This is the frame of a two-finger gripper that lifts 1 kg sample tubes for a rover. Two fingers slide on one rail, driven by a right-and-left lead screw.

Datum: the gripper's axis at the tool flange, x along the fingers' travel, z toward the tips.
- Base plate: its face is at z = 10, with M4 threads at x = ±30, y = ±23.
- Rail: 112 mm long, seat at z = 16, with M2 screws at x = 0 and ±45. Carriages and fingers are 17 mm wide and rise out of the top.
- Lead screw: axis at z = 36. At +x, a gearmotor with a 10 mm pilot, and M3 at y = ±11. At -x, two flanged bearings back to back, 12 mm across, each 4 mm wide with a 1 mm flange. A marker plate there also uses M3 at y = ±11.
- A driver case on the -y side: M3 at x = ±22, z = 33.

Finger force peaks at 80 N. Stay within 140 mm in x and 50 mm in z. Two a year, in dust.

Rail and lead screw must lie parallel, so they belong in one piece. I mill it from 6061-T6 and drill and ream the end walls in a jig.

It is an open trough, 126 mm long and 36 mm wide, on a 6 mm floor that spreads to 56 mm for the four base screws. The pocket is 114 × 29 mm. It takes the 112 mm rail and leaves 6 mm beside each carriage. Its 5.5 mm corners suit an ordinary end mill.

The bearings set the end walls. Each puts 3 mm of barrel into the wall behind its flange, so two of them from opposite sides fill exactly 6 mm and hold the screw both ways. The other end gets a 10.1 mm bore for the motor's pilot. Six millimetres also gives the M3 screws two diameters of thread.

The side walls are 3.5 mm, enough for the driver's two M3 threads. Finger forces of 80 N hardly load them.

The model, in build123d:

```python
"""Gripper body."""

from build123d import *

X = Vector(1, 0, 0)
Y = Vector(0, 1, 0)
BOTH = (1, -1)
CUT = Mode.SUBTRACT


def grid(xs, ys):
    return [(x, y) for x in xs for y in ys]


def square(dx, dy, x=0, y=0):
    return grid((x - dx / 2, x + dx / 2), (y - dy / 2, y + dy / 2))


CLEAR = {2: 2.4, 3: 3.4, 4: 4.5, 5: 5.5, 6: 6.6, 8: 9}
TOOL_PLATE_T = 10
GRIP_HALF, GRIP_FLOOR, GRIP_TOP, GRIP_SCREWS = 63, 16, 46, square(60, 46)
LEAD_Z = 36
GRIP_END_T = 6
LEAD_BEARING = (4, 12, 4)
RAIL_SCREWS = grid((-45, 0, 45), (0,))
GRIP_END_SCREWS = (-11, 11)
GRIP_WALL = 18
GRIP_DRIVER_Z = 33
GRIP_DRIVER_SCREWS = grid((-22, 22), (0,))


def aim(point, way):
    return Plane(origin=point, z_dir=way).location


def block(x0, x1, y0, y1, z0, z1, radius=0, mode=Mode.ADD):
    with BuildSketch(Plane.XY.offset(z0), mode=Mode.PRIVATE) as plan:
        with Locations(((x0 + x1) / 2, (y0 + y1) / 2)):
            RectangleRounded(x1 - x0, y1 - y0, radius) if radius else Rectangle(x1 - x0, y1 - y0)
    extrude(plan.sketch, z1 - z0, mode=mode)


def drill(points, way, d, depth):
    """Holes into a face that looks along way."""
    with Locations(*[aim(p, way) for p in points]):
        Cylinder(d / 2, depth, align=(Align.CENTER, Align.CENTER, Align.MAX), mode=CUT)


def pierce(spots, d):
    """Holes along z through everything."""
    with Locations(*spots):
        Cylinder(d / 2, 2000, mode=CUT)


with BuildPart() as p:
    block(-GRIP_HALF, GRIP_HALF, -28, 28, TOOL_PLATE_T, GRIP_FLOOR, 8)
    block(-GRIP_HALF, GRIP_HALF, -GRIP_WALL, GRIP_WALL, GRIP_FLOOR, GRIP_TOP, 2)
    block(GRIP_END_T - GRIP_HALF, GRIP_HALF - GRIP_END_T, -14.5, 14.5, GRIP_FLOOR, GRIP_TOP, 5.5, CUT)
    pierce(GRIP_SCREWS, CLEAR[4])
    pierce(RAIL_SCREWS, 2)
    drill([(x, -GRIP_WALL, GRIP_DRIVER_Z) for x, _ in GRIP_DRIVER_SCREWS], -Y, 3, 4)
    drill([(GRIP_HALF, 0, LEAD_Z)], X, 10.1, 7)
    drill([(-GRIP_HALF, 0, LEAD_Z)], -X, LEAD_BEARING[1], 7)
    for s in BOTH:
        drill([(s * GRIP_HALF, y, LEAD_Z) for y in GRIP_END_SCREWS], X * s, 3, 9)

result = p.part
```
